We need the uprights that carry two deck beams inside a motion platform's base, 240 a year. Each stands on a 3 mm steel floor, with a steel foot beneath all but its inner wall, which stands 1 mm past the foot's edge, and holds up the end of a beam made of 30 mm square tube. Floor top to beam underside is 119 mm. The post's axis lies 188 mm from the middle of the box. A drawer runs past on guides that reach out to 167.5 mm from the middle, so nothing may stand closer in than that. Worst load: both legs of a neighbouring pair at their 4.05 kN peak, all on one post, which is 7.5 kN up or down. It is out of sight, indoors.

The load is 7.5 kN in both directions, so the joints at both ends must hold tension as well as pressure. I weld them, which calls for mild steel and a closed outline to run the bead round.

I take the beam's own size, 30 mm square tube with a 2 mm wall, in S235. Its section is about 217 mm², so the stress is 7,500 / 217 = 35 MPa. At 119 mm long, four times its width, it won't buckle. The faces line up with the beam's sides, and the inner face lies at 188 - 15 = 173 mm, 5.5 mm clear of the drawer's guides. Those stand 25 mm high on the floor and leave a torch no room there, so the bead goes right round at the beam only; at the floor it runs along the other three faces, 90 mm. With a 1.4 mm throat that gives 7,500 / (90 x 1.4) = 60 MPa, and the lopsided pull doubles it to about 120 MPa at the bead's ends, where a fillet weld on S235 may carry about 200 MPa.

The post is one square saw cut at each end, 119 mm long. It has no holes and no hand, so all four are the same and can come off the bar that the beams use.

CAD program (CadQuery, mm):

```python
"""Post."""

import cadquery as cq

WALL_H = 152
FLOOR_T = 3
FOOT_T = 6
TUBE = 30
TUBE_WALL = 2
TUBE_R = 3
FLOOR_Z = FOOT_T + FLOOR_T
DECK_Z = FOOT_T + WALL_H
POST_L = DECK_Z - FLOOR_Z - TUBE
length = POST_L

bore = (
    cq.Workplane("XY")
    .rect(TUBE - 2 * TUBE_WALL, TUBE - 2 * TUBE_WALL)
    .extrude(length)
    .edges("|Z")
    .fillet(TUBE_R - TUBE_WALL)
)

tube = (
    cq.Workplane("XY")
    .rect(TUBE, TUBE)
    .extrude(length)
    .edges("|Z")
    .fillet(TUBE_R)
    .cut(bore)
)

result = tube
```
